A wooden aircraft propeller is held to its motor by six M6 bolts on a 60 mm circle round a 20 mm centre bore, and something has to stand between the bolts' spring washers and the wood; 80 are needed a year. The hub's flat top is 74 mm wide across the blades and longer along them. Each washer is 14 mm across but touches only on a ring 9.4 mm across, and it presses with 3.5 kN, between 2.3 and 4.6 kN as the wood dries and swells, outdoors and spinning at up to 2,830 rpm.

On bare wood each washer would press with 3,500 N on about 35 mm², or 100 MPa, and sink in. The plate's job is to spread that.

A disc 78 mm across covers most of the hub's flat top. It bears on about 4,190 mm², so six bolts press the wood with 21,000 / 4,190 = 5 MPa, and 6.6 MPa when it is swollen. The disc overhangs the 74 mm flat by 2 mm on each side and keeps 5.7 mm of metal outside each bolt hole, enough for the 14 mm washers to sit fully on it.

I take 5 mm of 6061-T6, laser-cut and anodised. It bears the washers' 100 MPa, or 130 MPa when the wood is swollen, and adds little weight on the rotor. The holes are 6.6 mm, and the 20 mm bore repeats the hub's. The disc is symmetrical, so it adds little unbalance, only what the play in its bolt holes allows, and cannot be fitted the wrong way round.

CAD program (FreeCAD, mm):

```python
"""Clamp plate."""

from math import cos, radians, sin

import FreeCAD as App
import Part
from FreeCAD import Vector

PROP_PCD = 60
PILOT_D = 20
HUB_D = 80
CLAMP_T = 5
CLEAR = {3: 3.4, 4: 4.5, 5: 5.5, 6: 6.6, 8: 9, 10: 11, 12: 12.2}


def polar(r, angle):
    return r * cos(radians(angle)), r * sin(radians(angle))


def six(r, first=0):
    return [polar(r, first + 60 * k) for k in range(6)]


piece = Part.makeCylinder(HUB_D / 2 - 1, CLAMP_T)
holes = [Part.makeCylinder(PILOT_D / 2, CLAMP_T)]
for x, y in six(PROP_PCD / 2):
    holes.append(Part.makeCylinder(CLEAR[6] / 2, CLAMP_T, Vector(x, y, 0)))

result = piece.cut(holes)
Part.show(result)
```
